- Closes the connector tray at the foot of a patient positioner, in a pit whose floor is washed down.
- Datum: centre of the tray's underside, z up.
- The tray is 320 mm long (x), 190 mm wide (y) and 148 mm high. It is open at the top and at both x ends. Its two long walls carry the connectors and cables.
- A rubber edge profile runs round the tray's open edges and needs a 2 mm gap to seal.
- Connector flanges stand 4 mm proud of one long wall, and the connectors' IP67 shells 30 mm.
- The tray carries 400 V leads. It is painted, as the lid will be, and is earthed by an M5 screw through its floor at x -140, y -70.
- Four M5 threads, facing up, at x ±178, y ±60, z -20.
- A casting stands 130 mm from the centre on the +y side.
- With the positioner in mid-range, the tail of its turning column hangs over the tray, its underside at z 289. A quarter turn takes it clear.
- It must come off from above without disturbing a cable.
- Six a year.

The tray is open on three sides, so one sheet folded like a hat can close them all: a top, two end walls and two feet. It is 2 mm DC01, laser-cut and bent four times, with no corner to weld or seal. The connectors stay on the tray's own walls, and the lid lifts straight off once the column is turned aside. The end walls must rise 168 mm to clear the tray, and under the column's tail there are only 137 mm.

Inside it is 324 mm long, and its top is at z 150. That leaves the seal its 2 mm at the ends and above. The top runs 12 mm past each long wall, so drips fall clear of the 4 mm connector flanges. They land on the shells, which are sealed. At 107 mm from the centre it still clears the casting.

The end walls run down 20 mm below the tray, where the feet turn outward onto the threads. The foot holes are 6 mm for M5 screws, so the lid can settle evenly on its seal.

The lid touches the tray only through rubber, and its screws bear on paint, so by themselves they wouldn't surely earth it. A chafed 400 V core could make it live. So a 6 mm² earth lead runs from the tray's earth screw, under the floor, out beneath the foot and round its edge to the foot screw at x -178, y -60. A serrated M5 washer between lug and lid bites through the paint. Undoing that screw frees the lid: the lug swings outward, the lead stays on the tray, and the connectors' cables aren't touched.

The tray's designer is asked for an M5 x 16 earth screw with a second nut, so that this lead has a nut of its own. Its lug and nut take 5.7 mm below the first nut, where an M5 x 12 leaves 3.7 mm and an M5 x 16 leaves 7.7 mm. The lid mustn't go into use until the lead is on.

CAD program (build123d, mm):

```python
"""Box lid."""

import math
from collections import namedtuple
from build123d import *

BOX = (320, 190, 150)
BOX_T = 2
BOX_SKIRT = 20
BOX_EAVES = 12
GASKET_T = 2
CUT = Mode.SUBTRACT
PITCH = {3: 0.5, 4: 0.7, 5: 0.8, 6: 1, 8: 1.25, 10: 1.5, 12: 1.75, 16: 2, 24: 3, 40: 1.5, 64: 2}
CORE = {3: 2.5, 4: 3.3, 5: 4.2, 6: 5, 8: 6.8, 10: 8.5, 12: 10.2, 16: 14, 24: 21}
SINK = {4.5: 9, 6.6: 13.5}  # ISO 10642 heads, by their clearance holes
Holes = namedtuple("Holes", "name places kind d depth")


def spots(points, z, at=Location()):
    return [at * Pos(x, y, z) for x, y in points]


def corners(x, y, centre=(0, 0)):
    return [(centre[0] + a * x, centre[1] + b * y) for a, b in ((1, 1), (-1, 1), (-1, -1), (1, -1))]


def outline(points, radii=0):
    """A polygon with rounded corners; radii is one for all or one for each."""
    radii = radii if isinstance(radii, (list, tuple)) else [radii] * len(points)
    if sum(a[0] * b[1] - a[1] * b[0] for a, b in zip(points, [*points[1:], points[0]])) < 0:
        points, radii = points[::-1], radii[::-1]
    face = Face(Wire.make_polygon(points))
    for p, r in zip(points, radii):
        if r:
            face = face.fillet_2d(r, [min(face.vertices(), key=lambda v: (Vector(v) - Vector(p)).length)])
    return face


def turned(points, at=Location(), radii=0):
    """The solid of revolution about Z of a profile of (radius, z)."""
    return at * Solid.revolve(Plane.XZ * outline(points, radii), 360, Axis.Z)


def drilled_to(h):
    return h.depth + {"tap": math.ceil(2.5 * PITCH.get(h.d, 0)), "ream": 2}.get(h.kind, 0)


def drill(*sets):
    """Sinks sets of holes into the part that is being built."""
    for h in sets:
        r, deep = h.d / 2, drilled_to(h)
        small = CORE[h.d] / 2 if h.kind == "tap" else r - 0.1
        floor = [(0, -deep), (small, -deep), (small, -h.depth)] if deep > h.depth else [(0, -deep - 0.3 * h.d * (h.kind == "well"))]
        mouth = [(r, r - SINK[h.d] / 2), (SINK[h.d] / 2 + 2, 2), (0, 2)] if h.kind == "sink" else [(r, 0), (0, 0)]
        tool = turned([*floor, (r, -h.depth), *mouth])
        add([p * tool for p in h.places], mode=CUT)


LID_FEET = corners(BOX[0] / 2 + 18, 60)


def bent_section(points, t, r):
    """The section of a bent sheet whose underside follows points; the metal lies on their left."""
    ways = [(Vector(b) - Vector(a)).normalized() for a, b in zip(points, points[1:])]
    lefts = [Vector(-w.Y, w.X) for w in ways]
    turns = [0, *(a.cross(b).Z for a, b in zip(ways, ways[1:])), 0]
    other = [tuple(Vector(p) + (a + b) * (t / (1 + a.dot(b))))[:2] for p, a, b in zip(points, [lefts[0], *lefts], [*lefts, lefts[-1]])]
    return outline([*points, *other[::-1]], [bool(k) * (r + t * (k > 0)) for k in turns] + [bool(k) * (r + t * (k < 0)) for k in turns[::-1]])


BOX_LID_LINE = [(s * (BOX[0] / 2 + x), z) for s in (-1, 1) for x, z in ((30, -BOX_SKIRT), (GASKET_T, -BOX_SKIRT), (GASKET_T, BOX[2]))[::-s]]
BOX_LID_HOLES = Holes("feet", spots(LID_FEET, BOX_T - BOX_SKIRT), "drill", 6, BOX_T)  # the screw at x -178, y -60 also holds the earth lead, on a serrated washer

with BuildPart() as p:
    extrude(Plane.XZ * bent_section(BOX_LID_LINE, BOX_T, BOX_T), BOX[1] / 2 + BOX_EAVES, both=True)
    drill(BOX_LID_HOLES)

result = p.part
```
